One of two straps that hold a water-filled car tank up against foam pads in a shaking cage; ten a year. The tank must not be drilled, and it is taken out often.

Datum: the middle of the tank's underside, heat shield included. Allow a width of 544 mm there for tank and shield, with bottom edges rounded to 42 mm. The underside of a steel bar runs across, 114 mm above the datum. Two M12 bolts hang from it, 593 mm apart. Each has a backing block below, 36 mm long across the tank and centred on the bolt, which clamps whatever is hung there against the bar. The tank's seam is cut back over a width of 36 mm for the strap.

With the pads squeezed and the cage rising at 5 m/s², the strap carries 2.0 kN, half at each end. Expect splashes of water.

A U-shaped band with an ear at each end does this in one piece. It is laser cut from 2.66 mm S235 sheet. The ears are bent on the brake and the corners on the rolls, and it is painted black.

The band is 35 mm wide, to pass the gap in the seam. With 1.0 kN in each side, the pull alone gives 11 MPa. The ears decide. The block supports an ear to within 5 mm of the band's middle, which gives about 115 MPa. With only an M12 nut under it, the ear would see some 340 MPa and bend open.

The ears' top faces lie 114 mm above the band's inside. Tightened solid against the bar, they set the squeeze of the pads without any measuring.

Inside, the strap is 545 mm wide, 0.5 mm clear of that width a side. Its corners have an inside radius of 42 mm, like the tank's edge. A tighter corner won't do: at 38 mm it would stand 2 mm off that edge. The tank's flat bottom ends 44 mm short of the band's sides, and 1.0 kN on that lever makes 44 N m. However corner, bottom and ear shared it, the band would yield, at 10 N m, and open until it lay on the edge. The tank would then sink, and up to 2 mm of the pads' 6 mm squeeze would be lost.

At 42 mm the corners follow the edge to within 0.5 mm, and the band carries by tension. To close that 0.5 mm, each side bends over its straight 67 mm. That adds about 95 MPa to the pull's 11, together still less than in the ears, and costs the pads at most 0.5 mm of squeeze. The band presses on the shield there with about 0.7 MPa, which a thin band can't avoid.

The part in build123d (millimetres):

```python
"""Front strap."""

from build123d import *

CLEAR = {5: 5.5, 6: 6.6, 8: 9, 10: 11, 12: 13.5, 16: 18}
HANGERS = [(240, 290), (850, 480), (60, 470), (570, 135), (570, 460)]  # the first two carry the straps, the others steady the tank
CUSHION_FITTED = 14
TANK_TOP = 332
TANK_LOBES = [(10, 700, 110, 650, 234), (480, 975, 100, 620, 76)]  # u from, to, v from, to, underside
SHIELD_GAP = 1
SHIELD_T = 1
STRAP_W = 35
STRAP_T = 2.66
STRAP_R = 42  # as the tank's edge with its shield, so that the band lies on it
STRAP_EAR = 42
STRAP_HOLE = 24
STRAP_BOLT = 12
PAD_Z = TANK_TOP + CUSHION_FITTED
STRAP_EAR_Z = PAD_Z - STRAP_T
STRAPS = [dict(u=HANGERS[0][0], lobe=TANK_LOBES[0], over=SHIELD_GAP + SHIELD_T), dict(u=HANGERS[1][0] - 5, lobe=TANK_LOBES[1], over=0)]


def strap_sizes(strap):
    """Half width inside, level of the inside's floor, and the middle across the cage."""
    _, _, v0, v1, floor = strap["lobe"]
    return (v1 - v0) / 2 + strap["over"] + 0.5, floor - strap["over"], (v0 + v1) / 2


strap = STRAPS[0]

half, floor, _ = strap_sizes(strap)
ear = STRAP_EAR_Z - floor
with BuildPart() as sheet:
    with BuildSketch(Plane.XZ) as side:
        Polygon((0, -STRAP_T), (half + STRAP_T, -STRAP_T), (half + STRAP_T, ear), (half + STRAP_EAR, ear), (half + STRAP_EAR, ear + STRAP_T), (half, ear + STRAP_T), (half, 0), (0, 0), align=None)
        for at, radius in (((half + STRAP_T, -STRAP_T), STRAP_R + STRAP_T), ((half, 0), STRAP_R), ((half + STRAP_T, ear), STRAP_T), ((half, ear + STRAP_T), 2 * STRAP_T)):
            fillet(side.vertices().sort_by_distance(at)[0], radius)
    extrude(amount=STRAP_W / 2, both=True)
    with Locations((half + STRAP_HOLE, 0, ear)):
        Hole(CLEAR[STRAP_BOLT] / 2)
    mirror(about=Plane.YZ)

result = sheet.part
```
